On this welding positioner a beam runs parallel to the spindle, 217 mm from it, and carries an air tailstock and a torch arm. Both must slide along it and lock anywhere. Measure from its lower end.

- A fork holds the sides, 80.9 mm apart with shims, by M8 bolts at 47 and 91.
- A seat plate bears on the inner face up to 101, with M8 bolts at 79, 20 mm either side of centre.
- The tailstock bolts to the inner face and the torch arm to the outer face, 40 mm away, on the same 40 mm pitch. The tailstock's last bolts reach 617.
- All bolts use M8 slot nuts: neck 8 mm, body 16 wide, 20 long, reaching 10.5 deep under a 4 mm lip.
- An end cap has two 6.84 mm plugs, 40 mm apart.
- With the head on its side, the beam's lower end rests against a 20 mm cross tie in the frame, which stops the tilt.

The tailstock pushes with 630 N on the spindle axis; with the head on its side, hanging weight adds 35 N m. 300 a year.

Sliding and locking anywhere, on four sides, asks for slots along the whole length, and an extrusion has them for nothing. At 190 m a year I keep to the usual 40-series slot form in 6063-T6, sawn and anodised.

The neighbours fix the outside at 80 × 40 mm. Each wide face has two slots at 40 mm pitch and each side has one. They are 8.2 mm wide through a 4 mm lip, wider behind it, and 13 mm deep, so the nuts don't bottom.

Bending is the weak way, across the 40 mm. The push gives 630 N × 217 mm = 137 N m, and weight brings it to about 170. The section keeps a modulus near 10 cm³, so it sees 17 MPa. That leaves room for a large middle hollow and four corner hollows. Two 6.8 mm round cores grip the cap's plugs.

Length is 627 mm: the last bolt at 617 plus half a nut.

The part in build123d (millimetres):

```python
"""Beam."""

from math import acos, sin, tan
from build123d import *

SIDES = (-1, 1)  # left, right
BEAM_W = 80
BEAM_H = 40
BEAM_FROM = -69
BEAM_TO = 558
SLOT_W = 8.2
SLOT_LIP = 4
SLOT_ROOM = 18
SLOT_DEPTH = 13
SLOT_PITCH = 40
CORE_D = 6.8


def corners(points):
    """Each corner of a closed outline as (way in, middle of its arc or None, way out). A third number rounds it, a negative one chamfers it."""
    found = []
    for before, here, after in zip(points[-1:] + points[:-1], points, points[1:] + points[:1]):
        p, size = Vector(here[:2]), here[2] if len(here) > 2 else 0
        a, b = (Vector(before[:2]) - p).normalized(), (Vector(after[:2]) - p).normalized()
        half = acos(max(-1, min(1, a.dot(b)))) / 2
        back = size / tan(half) if size > 0 else -size
        found.append((p + a * back, p + (a + b).normalized() * (size / sin(half) - size) if size > 0 else None, p + b * back))
    return found


def outline(points, plane=Plane.XY):
    """A face inside these corners."""
    edges, turns = [], corners(points)
    for (start, middle, end), (onward, _, _) in zip(turns, turns[1:] + turns[:1]):
        if (end - start).length > 1e-6:
            edges.append(Edge.make_three_point_arc(start, middle, end) if middle else Edge.make_line(start, end))
        if (onward - end).length > 1e-6:
            edges.append(Edge.make_line(end, onward))
    face = Face(Wire(edges))
    return plane * (face if face.normal_at().Z > 0 else -face)


def oblong(x0, y0, x1, y1, r=0):
    return [(x0, y0, r), (x1, y0, r), (x1, y1, r), (x0, y1, r)]


def prism(points, start, end, plane=Plane.XY, mode=Mode.ADD):
    extrude(outline(points, plane.offset(start)), end - start, dir=plane.z_dir, mode=mode)


def beam_section():
    """The profile's outline and its hollows."""
    w, h, slot = BEAM_W / 2, BEAM_H / 2, SLOT_PITCH / 2
    half = [(SLOT_W / 2, 0, 0.6), (SLOT_W / 2, SLOT_LIP, 0.4), (SLOT_ROOM / 2, SLOT_LIP, 0.6), (SLOT_ROOM / 2, 6.8, 0.6), (4.3, SLOT_DEPTH, 0.6)]
    groove = [(-a, d, r) for a, d, r in half] + half[::-1]
    side = [*((middle + a, d - h, r) for middle in (-slot, slot) for a, d, r in groove), (w, -h, 3), *((w - d, a, r) for a, d, r in groove), (w, h, 3)]
    middle = [(8.5, -17.5, 1), (8.5, -11, 1), (13, -4, 1), (13, 4, 1), (8.5, 11, 1), (8.5, 17.5, 1)]
    turned_round = lambda points: points + [(-x, -y, r) for x, y, r in points]
    hollows = [turned_round(middle), *(oblong(sx * 31.5, sy * 11.5, sx * 37.5, sy * 17.5, 1) for sx in SIDES for sy in SIDES),
               *(oblong(x - CORE_D / 2, -CORE_D / 2, x + CORE_D / 2, CORE_D / 2, CORE_D / 2) for x in (-slot, slot))]
    return turned_round(side), hollows


edge, hollows = beam_section()
with BuildPart() as beam:
    prism(edge, 0, BEAM_TO - BEAM_FROM)
    for hollow in hollows:
        prism(hollow, 0, BEAM_TO - BEAM_FROM, mode=Mode.SUBTRACT)

result = beam.part
```
